During polishing, a silicon wafer 200 mm across and 0.725 mm thick slides on a wet pad. This ring surrounds it and rides on the same pad. The wafer needs 0.3 to 1.5 mm of play on the diameter and must not be chipped or scratched.

Take the centre of the ring's back face as datum, with z towards the pad. A steel ring's flat face lies at z -0.2, 201.2 mm inside and 260 mm outside. It has a rib 6 mm wide and 1 mm high, centred on a 240 mm circle. Flexible epoxy fills the space between. The pad face may stand at z 7.8 at most.

The pad bears with 60 kPa at a friction of 0.5, and the wafer pushes on the bore with 450 N. The ring turns clockwise seen from the pad. Slurry of pH 2 to 11, at up to 60 °C, must pass in and out for 400 wafers. We use 1,200 rings a year.

Unfilled PEEK is soft enough for the wafer's edge, has no fibres to scratch it and stands the slurry. The ring is turned from tube; its grooves and channel are milled.

The 201 mm bore gives 1.0 mm of play. Its pad-side chamfer is 0.2 mm, under half the wafer's thickness, so the wafer meets an upright wall. The outer pad edge is rounded to 0.5 mm so that it doesn't cut the pad.

Twelve grooves, 4 mm wide, pass the slurry. They slant 35° to the radius at the bore, outer ends leading, so rotation helps slurry inward. Upright walls keep the land area constant with wear. The 3 mm depth allows at most 7.5 µm of wear per wafer, a rate still to be tested.

At 5.8 mm thick, the ring keeps 2.0 mm of plastic where grooves cross the back channel. That channel is 0.8 mm deep, so its floor sits on the rib, and it widens from 6.3 to 7 mm to key the epoxy.

CAD program (OpenSCAD, mm):

```openscad
// Wear ring.

$fn = 360;

WAFER_D = 200;              // SEMI M1
BORE_D = WAFER_D + 1;       // wafer pocket 200, cut flush through plastic and epoxy after bonding
BACK_T = 10;
BOLT_CIRCLE_D = 240;
GLUE_T = 0.2;
RIB_CIRCLE_D = BOLT_CIRCLE_D;  // the steel's rib also backs the screw holes in its far face
RIB_W = 6;
RIB_H = 1;
CHANNEL_W = RIB_W + 0.3;
CHANNEL_FLOOR_W = 7;
CHANNEL_DEPTH = RIB_H - GLUE_T;
DOVETAIL_ANGLE = 60;
SEAM_CHAMFER = 0.3;         // filled with epoxy
WEAR_D = 258;
HEIGHT = 16;                // of the bonded ring, from the steel's far face; the pad face is turned to it after bonding
WEAR_T = HEIGHT - BACK_T - GLUE_T;
PAD_EDGE_R = 0.5;           // rides onto the pad without cutting it
WAFER_CHAMFER = 0.2;        // less than half the wafer's thickness, so the wafer meets an upright wall
GROOVE_COUNT = 12;
GROOVE_W = 4;
GROOVE_DEPTH = 3;
GROOVE_START = 9;           // where the first one meets the bore
GROOVE_SLANT = 35;          // to the radius, at the bore
GROOVE_RUN_IN = 6;          // along the groove, from the bore inward
GROOVE_RUN_OUT = 38;        // and outward

eps = 0.01;

module section() {
    difference() {
        hull() {
            polygon([
                [BORE_D / 2, 0],
                [WEAR_D / 2 - SEAM_CHAMFER, 0],
                [WEAR_D / 2, SEAM_CHAMFER],
                [BORE_D / 2 + WAFER_CHAMFER, WEAR_T],
                [BORE_D / 2, WEAR_T - WAFER_CHAMFER]
            ]);
            translate([WEAR_D / 2 - PAD_EDGE_R, WEAR_T - PAD_EDGE_R])
                circle(r = PAD_EDGE_R, $fn = 32);
        }
        translate([RIB_CIRCLE_D / 2, 0])
            channel();
    }
}

// Dovetailed keying channel
module channel() {
    mouth_w = CHANNEL_FLOOR_W - 2 * CHANNEL_DEPTH / tan(DOVETAIL_ANGLE);

    translate([-CHANNEL_W / 2, -eps])
        square([CHANNEL_W, CHANNEL_DEPTH + eps]);
    polygon([
        [-mouth_w / 2, 0],
        [mouth_w / 2, 0],
        [CHANNEL_FLOOR_W / 2, CHANNEL_DEPTH],
        [-CHANNEL_FLOOR_W / 2, CHANNEL_DEPTH]
    ]);
}

// Slurry grooves, with upright walls so that the lands keep their area as they wear
module grooves() {
    translate([0, 0, WEAR_T - GROOVE_DEPTH])
        linear_extrude(height = GROOVE_DEPTH + eps)
            for (i = [0 : GROOVE_COUNT - 1])
                rotate(GROOVE_START + i * 360 / GROOVE_COUNT)
                    translate([BORE_D / 2, 0])
                        rotate(-GROOVE_SLANT)
                            translate([-GROOVE_RUN_IN, -GROOVE_W / 2])
                                square([GROOVE_RUN_IN + GROOVE_RUN_OUT, GROOVE_W]);
}

difference() {
    rotate_extrude()
        section();
    grooves();
}
```
